Needed: the piece that closes the left end of a magnetic lock's channel-shaped case and anchors the case to its mounting plate.

Datum: front edge of the block at its outer end; distances run inward along the lock and back from the front.
- Channel: 31.1 mm wide, 19 mm deep, 0.5 mm corner radii. Over its rear 6 mm, the wall away from the plate is relieved by 0.3 mm inside, so that it springs to a full-size block. The potted magnet begins 16.4 mm from the outer end.
- One M4×25 socket-head bolt, head 7 × 4 mm, 5 mm in and 13.5 mm back. It enters from the side away from the plate, projects 7.2 mm toward the plate when tight, and must draw fully in.
- One M2.5×5 countersunk screw through the 1.5 mm case wall, on the side away from the plate, 5 mm in and 6 mm back.
- Loads: 883 N forward from the channel's back; 1,160 N of bolt tension.
- Its end face is visible. Indoors.
- 50,000 a year.

The channel's back pushes this block forward, so it has to fill the full 19 mm depth. A solid 19 × 31 mm section with 0.5 mm corners does that with a nominal 0.05 mm of play a side. An extrusion's tolerance can use that up; the relieved wall then springs to the block. It is aluminium 6063-T6, extruded, sawn to 16 mm, drilled and tapped from one side only, then anodised.

The bolt sits in a 7.5 mm bore, 13.2 mm deep. Above its 4 mm head that leaves 9.2 mm, enough to draw in the 7.2 mm that projects. The head bears on about 20 mm² round a 4.8 mm hole, so 1,160 N gives 57 MPa. The thinnest wall beside the bore is 1.25 mm, at the outer end.

The M2.5 thread is 5 mm deep in a 6.5 mm hole, and the screw enters about 3.5 mm. A 3 mm chamfered mouth clears the cone of its head.

The model, in CadQuery:

```python
"""Left end block.

The origin is the middle of the front face: the outer end is at -x, +y runs back, and +z points away from the plate.
"""

import cadquery as cq

LENGTH, DEPTH, WALL, EDGE_R = 170, 20.5, 1.5, 0.5
BLOCK_L, FILL_H = 16, 31                            # end blocks and magnet fill the channel's height
INNER_D = DEPTH - WALL
BLOCK_X = (LENGTH - BLOCK_L) / 2
SCREW_D = 2.5
SCREW_PITCH = 0.45
THREAD_MOUTH = 3                                    # chamfered, to clear the cone of the head
END_X = 80
END_SCREW_Y = 6
END_TAP_DEPTH, END_DRILL_DEPTH = 5, 6.5
BOLT_Y = 13.5
BOLT_CLEAR, BOLT_BORE, BOLT_BORE_DEPTH = 4.8, 7.5, 13.2                 # lets the bolt draw right in

side = -1

x = side * (END_X - BLOCK_X)
block = (
    cq.Workplane("XY")
    .box(BLOCK_L, INNER_D, FILL_H, centered=(True, False, True))
    .edges("|X")
    .fillet(EDGE_R)
)
block = (
    block.faces(">Z")
    .workplane(origin=(x, BOLT_Y, FILL_H / 2))
    .cboreHole(BOLT_CLEAR, BOLT_BORE, BOLT_BORE_DEPTH)
)
block = (
    block.faces(">Z")
    .workplane(origin=(x, END_SCREW_Y, FILL_H / 2))
    .hole(SCREW_D - SCREW_PITCH, END_DRILL_DEPTH)
)
block = (
    block.faces(">Z")
    .workplane(origin=(x, END_SCREW_Y, FILL_H / 2))
    .cskHole(SCREW_D, THREAD_MOUTH, 90, END_TAP_DEPTH)
)

result = block
```
